A hose boom stands on top of a filling machine's column, on a post of 70 mm square tube with a 4 mm wall, and has to come off for transport. Design the foot that is welded under the post: it lies on the column's cap, 150 mm square and 12 thick, with four M10 threads on a 104 mm square about the common axis. Hose and boom bend the joint with up to 180 N m in any direction; outdoor hosing is not expected, but the room is washed, and 40 are needed a year.

The foot is a square plate of 140 mm, so it stays 5 mm inside the cap's edge all round, with corners rounded to 8 mm.

The bolts are 17 mm outside the post's walls in both directions, which leaves about 18 mm between a hexagon head and the tube's corner for the weld. Bending of 180 N m pulls on two bolts with about 1.5 kN together. Over the 17 mm lever that is 25 N m, and a 10 mm plate sees only some 11 MPa. With 10 mm of plate, a 20 mm bolt has 10 mm left for the cap's thread and doesn't come through underneath.

The bolt holes are 11 mm, so the four threads are easy to find with a tall post in hand. A 25 mm hole goes through the middle.

It is laser-cut from 304, like the post, and pickled after welding.

CAD program (CadQuery, mm):

```python
"""Post foot."""

import cadquery as cq

CLEAR = {3: 3.4, 4: 4.5, 5: 5.5, 6: 6.6, 8: 9, 10: 11, 12: 13.5}  # clearance holes, ISO 273


def grid(dx, dy, x=0, y=0):
    """The four corners of a hole pattern."""
    return [(x + i * dx / 2, y + j * dy / 2) for i in (-1, 1) for j in (-1, 1)]


COLUMN = 150
CAP_BOLTS = grid(104, 104)
POST_FOOT_T = 10

foot = (
    cq.Workplane("XY")
    .rect(COLUMN - 10, COLUMN - 10)
    .extrude(POST_FOOT_T)
    .edges("|Z")
    .fillet(8)
)
foot = foot.cut(cq.Workplane("XY").pushPoints(CAP_BOLTS).circle(CLEAR[10] / 2).extrude(POST_FOOT_T))
foot = foot.cut(cq.Workplane("XY").circle(25 / 2).extrude(POST_FOOT_T))

result = foot
```
